Needed: 80,000 soft ends a year for the supports on which a folded desk riser rests.

- Each closes a hollow plastic post. The post's end is 25 mm across with a wall of 2.5 mm. Its bore is 20 mm at the mouth and narrows by 0.6° a side.
- The post ends 13 mm above the desk, and this part fills that height.
- It lands on the desk each time the top comes down, sometimes slightly tilted, and carries up to 165 N.
- It mustn't mark or scratch the desk.
- It is pushed in by hand and has to stay in when the riser is lifted or slid, without glue.
- Indoor use.

A soft material does two jobs here: it spares the desk, and it can grip the bore by being squeezed. I mould the tip in TPE.

The visible part is 13 mm high and starts at the post's own diameter, so the joint runs flush. Its end is rounded with a 10 mm radius, so that it lands without an edge even when the top comes down tilted. A 2.5 mm shoulder rests on the post's wall and carries the load.

The spigot is 8 mm long and as wide as the bore's mouth. Twelve small ribs stand 0.4 mm proud of it. They give way easily under the hand but press on the bore all round, and the narrowing bore tightens the grip further in.

A core, 15 mm across at the mouth and 17 mm deep, hollows the part out. It leaves about 2.5 mm of wall at the spigot, 4 mm at the desk and, at the thickest, 5.4 mm in the ring beside the shoulder. This avoids a solid lump that would cool slowly and sink, though the ring still sets the cooling time and is where a slight sink mark would show first. The mould parts at the shoulder.

The model, in OpenSCAD:

```openscad
// Post tip, drawn upside down: the shoulder lies on z = 0 and the desk is at z = 13.

$fn = 96;

TOP_T = 18;
LOWEST = 61;
POST_D = 26;
POST_DRAFT = 1;
TIP_H = 13;
TIP_R = 10;
POST_WALL = 2.5;
TIP_SPIGOT = 8;
TIP_CORE_D = 15;
TIP_FLOOR = 4;
TIP_RIB = 0.4;
POST_H = LOWEST - TOP_T - TIP_H;
TIP_D = POST_D - 2 * POST_H * sin(POST_DRAFT);

eps = 0.01;

module tip() {
    draft = 2 * POST_DRAFT;
    steps = 32;
    // centre of the fillet, tangent to the drafted side and the top
    cz = TIP_H - TIP_R;
    cx = TIP_D / 2 - cz * tan(draft) - TIP_R / cos(draft);

    rotate_extrude()
        polygon(concat(
            [[0, 0], [TIP_D / 2, 0]],
            [for (i = [0 : steps])
                let (a = draft + (90 - draft) * i / steps)
                [cx + TIP_R * cos(a), cz + TIP_R * sin(a)]],
            [[0, TIP_H]]
        ));
}

module spigot() {
    translate([0, 0, -TIP_SPIGOT])
        linear_extrude(TIP_SPIGOT + eps) {
            circle(r = TIP_D / 2 - POST_WALL);
            // ribs that grip the post's bore
            for (i = [0 : 11])
                rotate(i * 30)
                    translate([TIP_D / 2 - POST_WALL + TIP_RIB - 1, 0])
                        circle(r = 1);
        }
}

module core() {
    draft = 3 * POST_DRAFT;
    depth = TIP_SPIGOT + TIP_H - TIP_FLOOR;

    translate([0, 0, -TIP_SPIGOT - eps])
        cylinder(
            h = depth + eps,
            r1 = TIP_CORE_D / 2 + eps * tan(draft),
            r2 = TIP_CORE_D / 2 - depth * tan(draft)
        );
}

difference() {
    union() {
        tip();
        spigot();
    }
    core();
}
```
